On the right side of each axle, one piece has to tie three things to the axle tube. Two axles per robot make 200 a year.

Datum is the tube's axis; the tube is 60 mm across and passes through the piece. Two suspension links are held by M12 bolts, 70 mm below and 80 mm above the axis. A plate on the links' far side shares their load. A square post, 40 mm wide, stands against the piece's inboard face. Its middle is 50 mm to one side of the axis, and it runs from 25 mm below to 155 mm above. It so touches the tube, and is welded to that as well.

A sideways rod pulls at the post, 180 mm above the axis, with 1.1 kN when the robot stands across a 15° slope. The lower link puts up to 1.7 kN on this piece, the upper one 0.9 kN. For ground clearance, stay within 100 mm below the axis. Everything is welded steel.

All the points lie in one plane, so a flat laser-cut plate does the job: 6.35 mm S235, with no bends. The outline is a taut line round five circles. It keeps 22 mm of radius round each bolt hole and 42 mm round the axle.

The 60.3 mm hole slips over the tube and centres the plate. Its 0.3 mm of play still lets so thin a plate tilt 2.3°, which is 3 mm at the upper bolt, and turn on the tube. A jig with pins in the bolt holes therefore clamps it square and upright for welding. The bolt holes are 12.5 mm. The lower link's 1.7 kN bears on 12 × 6.35 mm at 22 MPa, so the thickness serves the welds and sideways stiffness more than the bolts.

The sideways rod tries to peel the post off, with 1.1 kN × 0.18 m = 198 N·m. The plate therefore backs the post from below its foot to 90 mm above the axis, and stands 8 mm proud of its outer edge and 10 mm or more of its foot, which leaves a ledge for a fillet weld. The lowest point is 92 mm under the axis.

CAD program (build123d, mm):

```python
"""Post plate. The axle plate that also backs the lateral rod's post."""

import math
from build123d import *

WHEELBASE = 700
TYRE_D = 460
AXLE_X, AXLE_Z = WHEELBASE / 2, TYRE_D / 2
TUBE = 40
PLATE = 6.35
CLEAR = {3: 3.4, 4: 4.5, 5: 5.5, 6: 6.6, 8: 9, 10: 11, 12: 12.5}  # holes for screws
AXLE_D = 60
LINK_Z = (160, 310)
EYE_R = 22
LATERAL_X = AXLE_X + AXLE_D / 2 + TUBE / 2
LATERAL_POST_Z = AXLE_Z - 25


def round_outline(*circles):
    """The taut outline round circles (x, y, radius) that are given anticlockwise."""
    spans = []
    for (x0, y0, r0), (x1, y1, r1) in zip(circles, circles[1:] + circles[:1]):
        a, b = Vector(x0, y0), Vector(x1, y1)
        out = (b - a).normalized().rotate(Axis.Z, -math.degrees(math.acos((r0 - r1) / (b - a).length)))
        spans.append((a + out * r0, b + out * r1))
    with BuildSketch() as outline:
        with BuildLine():
            for (a, b), (c, _) in zip(spans, spans[1:] + spans[:1]):
                Line(a, b)
                TangentArc(b, c, tangent=b - a)
        make_face()
    return outline.sketch


AXLE_EYES = [(0, z - AXLE_Z) for z in LINK_Z]
COLLAR_R, TUBE_HOLE = 42, AXLE_D + 0.3


def axle_plate(circles, eyes):
    outline = round_outline(*circles)
    with BuildPart() as plate:
        extrude(outline, amount=PLATE, dir=(0, 0, 1))
        Hole(TUBE_HOLE / 2)
        with Locations(eyes):
            Hole(CLEAR[12] / 2)
    return plate.part


reach = LATERAL_X - AXLE_X + TUBE / 2 - 2

result = axle_plate([(*AXLE_EYES[0], EYE_R), (reach, LATERAL_POST_Z - AXLE_Z + 2, 10), (reach, AXLE_EYES[1][1], 10), (*AXLE_EYES[1], EYE_R), (0, 0, COLLAR_R)], AXLE_EYES)
```
